Background: the inspection door on a grain distributor's hood swings on two hinges. Each needs an arm that joins the door to its pin; 240 a year.

Measured from the pin's axis, across the door and outward from the hood:
- Pin: 9.9 mm, in a bracket 31 mm wide inside.
- Door: a 3 mm steel tray. Its side wall stands 17 mm across from the pin, and its outer face is 38 mm out. The arm is joined to this wall.
- The door swings 105° and is then stopped by the arm meeting the bracket. Someone may pull with 100 N at the door's free edge, 327 mm from the pin.
- Dust and damp, -20 to 40 °C; no regular greasing.

One strip of 5 mm S235, 30 mm wide, can be both knuckle and arm, so there is nothing to weld but the door joint. It is laser-cut, curled and bent.

The knuckle is a three-quarter curl with a 10.4 mm bore. The 0.5 mm of play on the pin allows for paint and for a curl that is not quite round. At 30 mm wide the strip has 1 mm of end play in the bracket.

From the curl the arm rises to 36 mm above the pin, then turns square toward the door. Its outer face ends 2 mm below the door's face, against the side wall, where it is welded. The inner bend radius equals the thickness.

At the open stop, 100 N at 327 mm gives 33 Nm. Shared by both straps, that is 16.4 Nm on 125 mm³, or 131 MPa, below the 235 MPa yield. Both must therefore touch their brackets together.

The model, in OpenSCAD:

```openscad
// Hinge strap.

$fn = 96;

DOOR_W = 310;
DOOR_OUT = 78;
PIN_X = 172;
PIN_OUT = 40;
STRAP_W = 30;
STRAP_T = 5;
KNUCKLE_D = 10.4;
STRAP_OUT = DOOR_OUT - 2;

r = KNUCKLE_D / 2 + STRAP_T;
top = STRAP_OUT - PIN_OUT;
bore_r = KNUCKLE_D / 2;
end_x = PIN_X - DOOR_W / 2;
bend = [-r + 2 * STRAP_T, top - 2 * STRAP_T];  // centre of the bend

// points on an arc from angle a0 to angle a1, both ends included
function arc(centre, radius, a0, a1) =
    let (n = ceil($fn * abs(a1 - a0) / 360))
    [for (i = [0 : n])
        let (a = a0 + (a1 - a0) * i / n)
        centre + radius * [cos(a), sin(a)]];

rotate([90, 0, 0])
    linear_extrude(height = STRAP_W, center = true)
        polygon(concat(
            // outer line: strap, bend, and three quarters of a turn round the pin
            [[end_x, top]],
            arc(bend, 2 * STRAP_T, 90, 180),
            arc([0, 0], r, 180, 450),
            // inner line, back to the end of the strap
            arc([0, 0], bore_r, 450, 180),
            arc(bend, STRAP_T, 180, 90),
            [[end_x, top - STRAP_T]]
        ));
```
